A bent sheet-steel shield on a saw's travelling carriage stops water thrown by the blade. Its two ends are open, and spray escapes there. Each end needs a closing piece; 240 are needed a year.

- Datum: the shield's lower front edge, x to the rear, z up. The front face leans from (0, 0) to (35, 539), then the shield runs level to the rear.
- The carriage's wall stands at x = 130, up to z = 437. The closing piece must not touch it, since the shield lifts off.
- Close at least 80 mm of depth at the top. Towards the foot the depth may run out.
- Load: splashed water only. The same piece should fit both ends.

Only spray loads this piece, so it is flat 3 mm S235, laser-cut, welded to the end of the shield and painted.

Its front edge follows the leaning face from the foot to 539 mm up, 35 mm further back. The top edge runs level to x = 125, which closes 90 mm of depth and stays 5 mm clear of the carriage's wall. The rear edge drops straight to 332 mm above the foot, then slopes forward to a foot 12 mm wide.

There are no bends, tabs or holes, so the piece has no hand: turned to either end, the same blank fits.

CAD program (CadQuery, mm):

```python
"""Shield wing. The origin is the shield's lower front edge; here the rear is toward -x, and y is up."""

import cadquery as cq

CARRIAGE_TOP = 1825
SHIELD_SHEET = 3
SHIELD = [(-2410, 1388), (-2445, 1927), (-2560, 1927), (-2560, CARRIAGE_TOP + SHIELD_SHEET), (-2630, CARRIAGE_TOP + SHIELD_SHEET)]

low, high, back = SHIELD[:3]

result = (
    cq.Workplane("XY")
    .polyline([low, high, (back[0] + 25, back[1]), (back[0] + 25, 1720), (low[0] - 12, low[1])])
    .close()
    .extrude(SHIELD_SHEET)
    .translate((-low[0], -low[1], 0))
)
```
